Four nested coil springs in a robot's balancer push on this piston, with 34 kN together at most, and it passes their force to a pull rod. Their outside and wire diameters are 290/24, 232/20, 182/16 and 140/13 mm; at their far ends each inner spring is seated 8 mm ahead of the one round it, and the piston must match that. From the outer spring's seat as datum, the rod's 44.8 mm shoulder lies 32 mm ahead, with a spigot of 32 × 14 mm behind it that is tapped M20. At rest the end cap's rim lies 13.8 mm behind the datum; inside 290 mm the cap is hollow, with room for a screw head. The as-cast barrel round the piston has a bore of 304 mm, and air must pass. In assembly two jack screws press on the back at a radius of 110 mm. The room is closed and greasy. Make 1,500 a year.

One turned piece does the seating and the centring. Steps of 238, 188, 146 and 110 mm diameter, each 8 high, stand 2 mm clear inside their springs, and the tops of the first three bear the next springs in. The piece thus thickens from 12 at the rim to 44 round the rod's recess, as its bending load grows.

The 12 mm rim ends 1.8 short of the cap's. At 296 across, it stays 4 mm off the rough bore all round: air passes, and the barrel needs no machining inside.

In front, a recess of 32 × 15 centres the rod's spigot, which ends 1 short of the floor so that the shoulder seats. A 22 mm hole takes an M20 screw from behind, which carries the pull. The back is flat for the jack screws.

C45 is strong enough untreated. The piston is turned from a sawn disc and blackened against rust.

CAD program (FreeCAD, mm):

```python
"""Piston."""

import math
import FreeCAD as App
import Part
from FreeCAD import Vector

CLEAR = {3: 3.4, 4: 4.5, 5: 5.5, 6: 6.6, 8: 9, 10: 11, 12: 13.5, 16: 17.5, 20: 22, 24: 30}


def broken(points):
    """A profile (r, z) in which a third figure chamfers the corner."""
    out = []
    for a, b, c in zip(points[-1:] + points[:-1], points, points[1:] + points[:1]):
        if len(b) > 2:
            for n in (a, c):
                t = b[2] / math.dist(n[:2], b[:2])
                out.append((b[0] + (n[0] - b[0]) * t, b[1] + (n[1] - b[1]) * t))
        else:
            out.append(b)
    return out


def half_section(points):
    corners = [Vector(r, 0, z) for r, z in broken(points)]
    return Part.Face(Part.makePolygon(corners + corners[:1]))


SPRING_STEP = 8
SPRINGS = {  # wire, outside, active coils and free length
    "Outer spring": (24, 290, 6.25, 720), "Middle spring": (20, 232, 8.25, 720),
    "Inner spring": (16, 182, 11, 730), "Core spring": (13, 140, 12.5, 640)}
PISTON_BACK, PISTON_FRONT, ROD_SPIGOT = -12, len(SPRINGS) * SPRING_STEP, (32, 14)
PISTON_STEPS = [point for k, (wire, outside, *_) in enumerate(SPRINGS.values())  # each centres a spring and bears the next
                for point in ((outside / 2 - wire - 2, k * SPRING_STEP), (outside / 2 - wire - 2, (k + 1) * SPRING_STEP, 1))]
PISTON_FLOOR = PISTON_FRONT - ROD_SPIGOT[1] - 1
PISTON = [(CLEAR[20] / 2, PISTON_BACK, 1), (148, PISTON_BACK, 6), (148, 0, 0.5), *PISTON_STEPS, (ROD_SPIGOT[0] / 2, PISTON_FRONT, 1),
          (ROD_SPIGOT[0] / 2, PISTON_FLOOR), (CLEAR[20] / 2, PISTON_FLOOR)]

result = half_section(PISTON).revolve(Vector(0, 0, 0), Vector(0, 0, 1), 360)
Part.show(result)
```
